An encoder's magnet ring (30 mm outside, 17 inside, 0.8 thick) has to turn with a motor shaft at up to 4,950 rpm, with its rear face 0.4 mm, within 0.05, from a fixed sensor. Taking the rear face of the shaft bearing's inner ring as zero, the sensor is 4.3 mm behind, the 20 mm shaft ends at 2.8, and a shim of 0.1 to 0.5 mm, nominally 0.3, goes against the bearing. A fixed wall with a 24.4 mm opening reaches back to 0.8 mm. The joint is built 1,500 times a year, and the hub mustn't disturb the ring's field.

Aluminium 6061-T6 isn't magnetic and is light enough to spin without care. The hub is turned from tube in two chuckings and tumbled.

Its length follows from the stack: 4.3 mm to the sensor, less 0.4 of air, 0.8 of ring and 0.3 of shim, leaves 2.8 mm. The shim then takes up the spread of the other parts, but it can't take out a wobble, which would change the air gap at every turn. So the face that carries the ring is held to its place from the neck's end within 0.03 mm.

A neck of 21.96 mm passes the wall's opening with 1.2 mm all round and rests on the shim. Behind the wall the hub widens to a disc, 1 mm thick and 31.6 mm across. A rim 0.5 mm high round a 30.1 mm recess centres the magnet ring for bonding and stays below its face. The bore is 20.04 mm, which leaves a thin film of adhesive on the shaft.

CAD program (FreeCAD, mm):

```python
"""Encoder hub: origin in the face that carries the magnet ring, 3.1 behind the bearing's inner ring; +Z points to the bearing.

The heights named _Z count from the joint's rear end.
"""

import FreeCAD as App
import Part
from FreeCAD import Vector

GLUE_PLAY = 0.04
EDGE, LEAD = 0.2, 0.3
ROTOR_BORE = 22
SHAFT_BEARING = (20, 27, 4)
REAR_BEARING_Z = 17.5
CODE_RING, CODE_RING_Z, CODE_RING_PLAY = (17, 30, 0.8), 13.6, 0.1
HUB_D, HUB_RIM_H, HUB_T = 31.6, 0.5, 1
HUB_Z = CODE_RING_Z + CODE_RING[2]
SHIM = (20.1, 22, 0.3)  # sets the sensor's air gap to 0.4


def chamfered(corners):
    """A closed outline from corners (r, z); a third number chamfers that corner."""
    points = []
    for k, (r, z, *size) in enumerate(corners):
        corner = Vector(r, 0, z)
        for other in (corners[k - 1], corners[(k + 1) % len(corners)]) if size else ():
            way = Vector(other[0] - r, 0, other[1] - z).normalize() * size[0]
            points.append(corner + way)
        if not size:
            points.append(corner)
    return points + [points[0]]


def half_section(corners):
    return Part.Face(Part.makePolygon(chamfered(corners)))


JOURNAL_R = SHAFT_BEARING[0] / 2
ROTOR_SEAT_R = (ROTOR_BORE - GLUE_PLAY) / 2
HUB_H = REAR_BEARING_Z - SHIM[2] - HUB_Z
HUB_SECTION = [
    (JOURNAL_R + GLUE_PLAY / 2, 0), ((CODE_RING[1] + CODE_RING_PLAY) / 2, 0), ((CODE_RING[1] + CODE_RING_PLAY) / 2, -HUB_RIM_H, EDGE / 2), (HUB_D / 2, -HUB_RIM_H),
    (HUB_D / 2, HUB_T, EDGE), (ROTOR_SEAT_R, HUB_T), (ROTOR_SEAT_R, HUB_H), (JOURNAL_R + GLUE_PLAY / 2, HUB_H, LEAD)]

hub = half_section(HUB_SECTION).revolve(Vector(0, 0, 0), Vector(0, 0, 1), 360)

result = hub
Part.show(result)
```
